Inside a drone's pod, petrol must be kept away from switchgear. This frame stands at the front end of the tank; a screwed cover on its front face completes the wall. Heights are from the ground, widths from the middle, in mm.

- The pod's inside is about 247 wide; belly at 197, roof at 501.
- Longerons, 14 wide and 6 thick, run along both sides at height 370.
- The floor, 190 wide, passes through with its underside at 231.
- The tank, 190 wide with its top at 403 and its neck, further aft, up to 415, ends inside the frame.
- Cover screws: six M3 at ±101.5, heights 255, 335 and 415, into bonded nuts with 4.2 barrels.
- Leads cross in a band 97 wide and 11 high, centred at 450.
- Two joint fingers, 5 thick, lie along the roof's shoulders, outward of ±99 and above 459.
- The full tank can push on the cover with 90 N.
- 60 a year.

Spilt fuel collects in the belly, so the frame is solid below the floor and works as a dam. From the floor's underside it opens into a window 190.4 mm wide and up to height 418, which lets floor and tank through. The cover shuts it.

I cut it by laser from 6 mm plywood, which is light, bonds well to the pod, and is varnished against fuel. Its outline follows the pod's inner surface, with notches for the longerons.

The six holes are 4.4 mm, for the nuts' barrels. They lie in the strips beside the window and keep about 4 mm to its edge; 90 N on the cover is only 15 N a screw.

A slot of 110 × 20 mm takes the leads with room for sealant round them. Both upper corners are notched for the joint's fingers. These are only 5 mm thick, so under each one a plain square cut would leave a hole about 17 mm wide and 22 mm high, which would let petrol vapour through to the switchgear. Each notch therefore follows the pod's inner surface, 5.5 mm deep. As the roof rises forward, this leaves a gap of 0.5 to 1 mm under the finger, which is filled with fuel-proof sealant when the joint is fitted.

CAD program (build123d, mm):

```python
"""Fuel bay frame. Dams the belly ahead of the tank. Its edges, its cover, the joint's fingers and the leads in its slot are bedded in fuel-proof sealant.

The finished part lies flat: x across from the pod's middle, y up from the ground, z forward through its thickness."""

import math
from functools import cache
from build123d import *

POD_SKIN = 1.5
GLUE = 0.1  # bond line
POD_ROOM = POD_SKIN + GLUE
FIT, SLIDE = 0.2, 0.5  # play of nuts, longerons and floor in their cut-outs, and the gap to the joint's fingers
POD_ROWS = (  # x, half width, roof, shoulder, widest line, chine, belly
    (-400, 95, 469, 447, 370, 322, 293), (-330, 111, 470, 455, 370, 266, 226), (-280, 119, 471, 458, 370, 243, 201),
    (-220, 124, 471, 460, 370, 238, 195), (-120, 125, 471, 461, 370, 238, 195), (-40, 125, 472, 462, 370, 238, 195),
    (30, 125, 486, 466, 370, 238, 195), (120, 125, 503, 469, 370, 238, 195), (220, 125, 517, 470, 370, 238, 195),
    (360, 124, 528, 469, 370, 238, 195), (480, 121, 522, 458, 370, 236, 195), (600, 111, 499, 435, 370, 234, 195),
    (722, 92, 453, 404, 370, 238, 199), (780, 74, 414, 378, 350, 244, 209), (825, 52, 366, 342, 318, 250, 223),
    (852, 29, 318, 306, 291, 258, 240), (866, 6, 280, 276, 272, 268, 264))
POD_STATIONS = (*range(-400, 751, 50), 790, 820, 842, 857, 866)
PARTING_Z = 370
FINGER_T = 5
FINGER_FROM = (99, 459)  # y and z of the inner and lower edge of a joint strap's finger
FRAME_T = 6
FLOOR_Z = 231
FLOOR_HALF = 95
FLANGE_NUTS = {3: (4.2, 4, 10, 0.8), 5: (6.3, 5, 17, 1.2), 6: (7.5, 5, 19, 1.5)}  # barrel, its length, flange, its thickness
LONGERON_W = 14
TOP_WAY_Z = 450
TOP_WAY = (110, 20)
FUEL_FRAME_X = 119
FUEL_WINDOW_Z = 418
FUEL_COVER_SCREWS = [(side * 101.5, z) for side in (1, -1) for z in (255, 335, 415)]
CUT = Mode.SUBTRACT
X = Vector(1, 0, 0)
Y = Vector(0, 1, 0)


def frame(origin, z_dir, x_dir=None):
    return Plane(origin, x_dir=x_dir, z_dir=z_dir).location


def between(pair, share):
    return pair[0] + (pair[1] - pair[0]) * share


def on_surface(body, start, way):
    """The place, z along the outward normal, where a ray from inside leaves the body."""
    point, normal = max(body.find_intersection_points(Axis(start, way)), key=lambda hit: (hit[0] - Vector(start)).dot(Vector(way)))
    return frame(point, normal)


def cut_face(body, plane):
    """The body's section, lying in the plane's own coordinates."""
    with BuildPart():
        cut = section(body, section_by=plane, mode=Mode.PRIVATE)
    return plane.to_local_coords(max(cut.faces(), key=lambda face: face.area))


def pod_row(x):
    """The rows at x, on curves that pass through them and never overshoot."""
    k = min(max(sum(row[0] <= x for row in POD_ROWS) - 1, 0), len(POD_ROWS) - 2)
    rates = [[(v - u) / (b[0] - a[0]) for u, v in zip(a, b)] for a, b in zip(POD_ROWS, POD_ROWS[1:])]
    slopes = [rates[0], *([2 * p * q / (p + q) if p * q > 0 else 0 for p, q in zip(a, b)] for a, b in zip(rates, rates[1:])), rates[-1]]
    h = POD_ROWS[k + 1][0] - POD_ROWS[k][0]
    t = (x - POD_ROWS[k][0]) / h
    return [(1 + 2 * t) * (1 - t) ** 2 * a + t * (1 - t) ** 2 * h * p + t * t * (3 - 2 * t) * b + t * t * (t - 1) * h * q
            for a, b, p, q in zip(POD_ROWS[k], POD_ROWS[k + 1], slopes[k], slopes[k + 1])]


def pod_net(x):
    """Control points of the left half of a section, from the roof round to the belly."""
    _, half, roof, shoulder, mid, chine, belly = pod_row(x)
    return [Vector(x, half * y, z) for y, z in (
        (0.3, roof), (0.76, between((shoulder, roof), 0.72)), (0.975, shoulder), (0.99, between((mid, shoulder), 0.7)), (1, mid),
        (0.975, between((chine, mid), 0.12)), (0.965, between((chine, belly), 0.12)), (0.76, belly), (0.4, belly))]


def pod_section(x, inset):
    net, ahead, astern = pod_net(x), pod_net(x + 1), pod_net(x - 1)
    across = lambda p: Vector(p.X, -p.Y, p.Z)
    ring = [across(net[0]), *net, across(net[-1])]
    normals = [X.cross((b - a).normalized()) for a, b in zip(ring, ring[1:])]
    for k, (a, b) in enumerate(zip(normals, normals[1:])):
        normal = (a + b).normalized()
        taper = math.hypot(1, (ahead[k] - astern[k]).dot(normal) / 2)
        net[k] -= normal * (inset * min(taper, 2.2) / math.sqrt(normal.dot(a)))
    halves = ([*net[4::-1], *map(across, net[:5])], [*net[4:], *map(across, net[:3:-1])])
    return Wire([Edge.make_bspline(points, [0, 0, *range(9), 8, 8], 2) for points in halves])


@cache
def pod_body(inset=0.0):
    stations = POD_STATIONS if not inset else (POD_STATIONS[0] - 1, *POD_STATIONS[1:-1], POD_STATIONS[-1] - 3) if inset < 2 else POD_STATIONS[:-3]
    return Solid.make_loft([pod_section(x, inset) for x in stations])


def pod_half_width(x, z=PARTING_Z):
    return on_surface(pod_body(POD_ROOM), (x, 0, z), Y).position.Y


def bulkhead(x, thickness, relief=0.0):
    """The largest flat outline that fits the pod from station x on, notched for the longerons."""
    smaller = min((cut_face(pod_body(POD_ROOM), Plane.YZ.offset(at)) for at in (x, x + thickness)), key=lambda face: face.area)
    inner = min(pod_half_width(at) for at in (x, x + thickness)) - LONGERON_W - GLUE - relief
    with BuildSketch() as outline:
        add(smaller)
        with Locations(*[(side * (inner + 20), PARTING_Z) for side in (1, -1)]):
            Rectangle(40, FRAME_T + FIT, mode=CUT)
    return outline.sketch


def nut_hole(d):
    return FLANGE_NUTS[d][0] + FIT


with BuildPart() as part:
    with BuildSketch():
        add(bulkhead(FUEL_FRAME_X, FRAME_T))
        with Locations((0, FLOOR_Z)):
            Rectangle(2 * (FLOOR_HALF + FIT), FUEL_WINDOW_Z - FLOOR_Z, align=(Align.CENTER, Align.MIN), mode=CUT)
        with Locations((0, TOP_WAY_Z)):
            SlotOverall(*TOP_WAY, mode=CUT)
        with BuildSketch(mode=CUT):  # notches for the joint strap's fingers, along the pod's inner surface
            with Locations(*[(side * (FINGER_FROM[0] + 20 - SLIDE), FINGER_FROM[1] - SLIDE) for side in (1, -1)]):
                Rectangle(40, 40, align=(Align.CENTER, Align.MIN))
            add(cut_face(pod_body(POD_ROOM + FINGER_T + SLIDE), Plane.YZ.offset(FUEL_FRAME_X)), mode=CUT)
        with Locations(*FUEL_COVER_SCREWS):
            Circle(nut_hole(3) / 2, mode=CUT)
    extrude(amount=FRAME_T)

result = part.part
```
